Twelve steel slabs, each 870 x 85 mm in plan, form most of a lift's counterweight of 731 kg, and the piece on top of the stack links it to the chains. Measured from its middle along the centre line, two M20 tie rods come up through the stack at 250 mm either way, and four chain rods with M16 threads pull up at 360 and 405 mm either way. On its upper face, near each end, a plastic guide shoe is held by two M6 screws, 427 mm from the middle and 27 mm either side of the centre line. Thirty a year, for a dry indoor shaft.

The chains pull outside the tie rods, so this piece works as a beam. Each chain takes 731 x 9.81 / 4 = 1.8 kN. At levers of 110 and 155 mm that makes 475 Nm at a tie rod.

A sawn flat bar of mild steel, 870 x 85 x 30 mm, matches the slabs in plan. At the 21 mm tie-rod hole its modulus is 64 x 30² / 6 = 9,600 mm³, so the stress is about 50 MPa. With only the two chains at one end pulling it would be about 100 MPa, still well under the steel's 225 MPa at this thickness.

The 30 mm thickness also gives the M16 chain rods a full thread, tapped right through, so nothing has to fit between bar and slab. The shoe screws go into blind M6 holes from above. Everything is drilled in one jig; nothing is welded, and the stack can be taken apart.

The part in CadQuery (millimetres):

```python
"""Weight head."""

from math import radians, tan
import cadquery as cq

SIDES = (1, -1)
PITCH = {3: 0.5, 4: 0.7, 5: 0.8, 6: 1, 8: 1.25, 10: 1.5, 12: 1.75, 16: 2, 20: 2.5}
NEAR_CHAIN_X, FAR_CHAIN_X = 360, 405
WEIGHT_L = 870
SLAB = (85, 100)
WEIGHT_BAR_H = 30
TIE_ROD_X = 250
TIE_ROD_HOLE = 21
SHOE_X = 420
SHOE_SCREW = (7, 27)


def blind_thread(d, depth):
    """Tapped hole going down from the origin, drilled three pitches deeper than its thread."""
    core, drilled = round(d - PITCH[d], 1) / 2, depth + 3 * PITCH[d]
    tip = drilled + core / tan(radians(59))
    return (
        cq.Workplane("XZ")
        .polyline([(0, 0), (d / 2, 0), (d / 2, -depth), (core, -depth), (core, -drilled), (0, -tip)])
        .close()
        .revolve(360, (0, 0), (0, 1))
        .val()
    )


chain_xs = (NEAR_CHAIN_X, FAR_CHAIN_X)

shoe_thread = blind_thread(6, 11)
shoe_threads = (
    cq.Workplane("XY", origin=(0, 0, WEIGHT_BAR_H))
    .rarray(2 * (SHOE_X + SHOE_SCREW[0]), 2 * SHOE_SCREW[1], 2, 2)
    .eachpoint(lambda loc: shoe_thread.moved(loc))
)

result = (
    cq.Workplane("XY")
    .box(WEIGHT_L, SLAB[0], WEIGHT_BAR_H, centered=(True, True, False))
    .faces(">Z")
    .workplane(origin=(0, 0, 0))
    .pushPoints([(s * TIE_ROD_X, 0) for s in SIDES])
    .hole(TIE_ROD_HOLE)
    .cut(shoe_threads)
    .faces(">Z")
    .workplane(origin=(0, 0, 0))
    .pushPoints([(s * x, 0) for x in chain_xs for s in SIDES])
    .hole(16)
)
```
